Between the bottom rollers of a crawler track, this part keeps the chain from walking off sideways in a turn, when it may push outward with about 12 kN. From the chain's middle and the beam's underside, the pins run 191 mm below and their ends reach 119 mm out, or 123 mm at the two joints that open; the highest edges of the shoes pass 223 mm below. The beam has two tapped M20 holes 184 mm out and 100 mm apart along the track, the roller mounts on either side leave 174 mm, stones and mud are everywhere, the part must come off for work on the chain, and 360 are needed a year.

A hanging wall with a foot to bolt on is an angle, so I saw it from rolled S355 angle, 203 × 102 × 25.4 mm. The long leg hangs beside the chain and ends 12 mm below the pins' axis, 20 mm above the shoes' highest edges. Its face stands 126 mm out: 7 mm from the ordinary pins and 3 mm from the longest ones.

The push acts 178 mm below the middle of the foot's thickness, which gives 12 × 0.178 = 2.1 kN m. The foot is weakest across its two bolt holes, where (166 − 44) × 25.4² / 6 = 13,100 mm³ see about 160 MPa.

At 166 mm long, it leaves 4 mm to each roller mount. Both upright edges on the chain's side are chamfered by 5 mm, so that a pin slides in from either direction and doesn't catch. Two 22 mm holes take the M20 bolts with 1 mm to spare all round.

CAD program (CadQuery, mm):

```python
"""Chain guard. A length of rolled angle: the leg along x lies under the beam, the one along y hangs beside the pins' ends.

x runs outward from the face beside the pins, 126 from the chain's middle, and y runs down from the beam's underside.
"""

import cadquery as cq

SIDES = (1, -1)
HEAVY = 25.4
M20_HOLE = 22
GUARD_LENGTH = 166
GUARD_X = 126
GUARD_LEGS = (101.6, 203.2)
GUARD_BOLTS, GUARD_LEAD_IN = (184, 50), 5


flange, web = GUARD_LEGS
guard = (
    cq.Workplane("XY")
    .polyline([(0, 0), (flange, 0), (flange, HEAVY), (HEAVY, HEAVY), (HEAVY, web), (0, web)])
    .close()
    .extrude(GUARD_LENGTH / 2, both=True)
    .faces("<X")
    .edges("|Y")
    .chamfer(GUARD_LEAD_IN)
    .copyWorkplane(cq.Workplane("XZ"))
    .pushPoints([(GUARD_BOLTS[0] - GUARD_X, e * GUARD_BOLTS[1]) for e in SIDES])
    .hole(M20_HOLE)
)

result = guard
```
